- Rear part of a wall cabinet 463 mm high. It hangs the whole cabinet on the wall and closes the rear of roof and floor.
- Datum: middle of the wall face.
- Wall: four 8 mm screws, heads 14 to 15 mm.
- Side panels end 111 mm in front of the wall. Their seats for this part are 307.2 mm apart. M4 screws enter 121 mm from the wall, 101 mm above and below the middle, into weld nuts inside this part, which need 6 mm holes. The side flanges have 4 mm line-up holes 145 mm either side of the middle, 124 mm from the wall.
- Roof and floor: it slides between side flanges 459.4 mm apart and over tongues whose outer faces are at most 454.2 mm apart.
- Cable entries top and bottom, centred 49 mm from the wall, for 50 mm bundles. The top one takes a clip-on brush 145 mm long with 70 mm reach, for sheet of 0.8 to 1.2 mm.
- Load: 255 N, 150 mm from the wall.
- Dry rooms; 3,000 a year.

A folded tub does all of this in one piece. I punch it from 0.8 mm DC01 steel, fold it and powder coat it. Tabs on roof and floor lie inside the wings and are riveted, so no corner needs a seam weld.

The walls are 132 mm deep, which laps the sides by 21 mm. The tub is 457.6 mm high outside and 456 mm inside, so it has 0.9 mm to the flanges and at least 0.9 mm to the tongues. Its width of 306.8 mm leaves 0.2 mm a side for two coats.

The keyholes have 16 mm eyes for the heads and 8.5 mm slots, 210 × 378 mm apart. The upper screws act about 430 mm above the lower edge, so each pulls 255 × 150 / 430 / 2 = 44 N. Beads 2.5 mm deep flank both upper keyholes and stiffen the sheet towards the roof's fold; a load test must confirm them. The entries are 146 × 70 mm, to suit the brush.

The model, in CadQuery:

```python
"""Back. Origin: middle of the face on the wall; every y among the sizes counts from the cabinet's front, DEPTH before the wall. One quarter is drawn and mirrored."""

import cadquery as cq

WIDTH, DEPTH, HEIGHT = 312, 300, 463
T = 0.8  # panel sheet; every inside bend radius is one thickness
COAT = 0.1  # room for the powder coat on each face of a screwed lap
RELIEF = 3  # corner relief, from the outside corner
SMALL_HOLE = 4
SCREW_Z = 10  # rivets along roof and floor, from the cabinet's top and underside
NUT_HOLE = 6
SLIP = 0.9  # room for coat and bends above and below the back's roof and floor
LINE_UP = (145, 176)  # x, y of the holes that line a side up with the back
SIDE_X = WIDTH / 2 - T - 2 * COAT
LAP_Y, LAP_PITCH = 179, 202  # screws into the back
PAD_H = 0.6
BACK_INSET, BACK_D, TAB_H = 2 * T + 2 * COAT + SLIP, 132, 15
BACK_W, BACK_H = 2 * (SIDE_X - T - PAD_H - 2 * COAT), HEIGHT - 2 * BACK_INSET
RIVET_Y, RIVET_HOLE = (195, 278), 3.5  # for 3.2 blind rivets
KEYHOLE_D, KEYHOLE_W, KEYHOLE_L = 16, 8.5, 32  # for 8 mm wall screws with heads of 14 to 15
KEYHOLE_PITCH = (210, 378)
BEAD_L, BEAD_W, BEAD_H, BEAD_PITCH = 62, 3, 2.5, 28  # beads beside the upper keyholes carry their pull to the roof
ENTRY_W, ENTRY_L, ENTRY_Y = 146, 70, 251  # cable openings
ENTRY_HOLE = (81, 217)  # x, y of the holes for cable ties beside them


def bent(plane, left, top, right, bottom):
    """Section of a sheet that runs along the top, bends and goes down the right; outside sizes."""
    return (
        plane.moveTo(left, top)
        .lineTo(right - 2 * T, top)
        .tangentArcPoint((right, top - 2 * T), relative=False)
        .lineTo(right, bottom)
        .lineTo(right - T, bottom)
        .lineTo(right - T, top - 2 * T)
        .tangentArcPoint((right - 2 * T, top - T), relative=False)
        .lineTo(left, top - T)
        .close()
    )


x, z, keyhole = BACK_W / 2, BACK_H / 2, (KEYHOLE_PITCH[0] / 2, KEYHOLE_PITCH[1] / 2)

# wall plate and wing
back = bent(cq.Workplane("XY"), 0, 0, x, -BACK_D).extrude(z - 2 * T)
# rear roof
roof = bent(cq.Workplane("YZ"), -BACK_D, z, 0, 0).extrude(x - RELIEF)
# its tab, inside the wing
tab = bent(cq.Workplane("XZ", origin=(0, -RELIEF, 0)), 0, z, x - T, z - TAB_H).extrude(BACK_D - RELIEF)
back = back.union(roof).union(tab)
back = back.cut(cq.Workplane("XY").box(2 * RELIEF, 2 * RELIEF, 2 * RELIEF).translate((x, 0, z)))

back = back.cut(cq.Workplane("XZ").pushPoints([keyhole]).circle(KEYHOLE_D / 2).extrude(T))
back = back.cut(cq.Workplane("XZ").pushPoints([keyhole]).slot2D(KEYHOLE_L, KEYHOLE_W, 90).extrude(T))

roof_holes = (
    cq.Workplane("XY", origin=(0, -DEPTH, z))
    .pushPoints([(0, ENTRY_Y)])
    .rect(ENTRY_W, ENTRY_L)
    .pushPoints([ENTRY_HOLE, LINE_UP])
    .circle(SMALL_HOLE / 2)
    .extrude(-T)
)
wing_holes = (
    cq.Workplane("YZ", origin=(x, -DEPTH, 0))
    .pushPoints([(y, HEIGHT / 2 - SCREW_Z) for y in RIVET_Y])
    .circle(RIVET_HOLE / 2)
    .pushPoints([(LAP_Y, LAP_PITCH / 2)])
    .circle(NUT_HOLE / 2)
    .extrude(-2 * T)
)
back = back.cut(roof_holes).cut(wing_holes).mirror("XY", union=True)

# beads, pressed inward
beads = (
    cq.Workplane("XZ")
    .pushPoints([(keyhole[0] + side * BEAD_PITCH / 2, keyhole[1]) for side in (-1, 1)])
    .slot2D(BEAD_L + 2 * BEAD_H, BEAD_W + 2 * BEAD_H, 90)
    .extrude(BEAD_H, taper=45)
)
back = back.union(beads.translate((0, -T, 0))).cut(beads)

result = back.mirror("YZ", union=True)
```
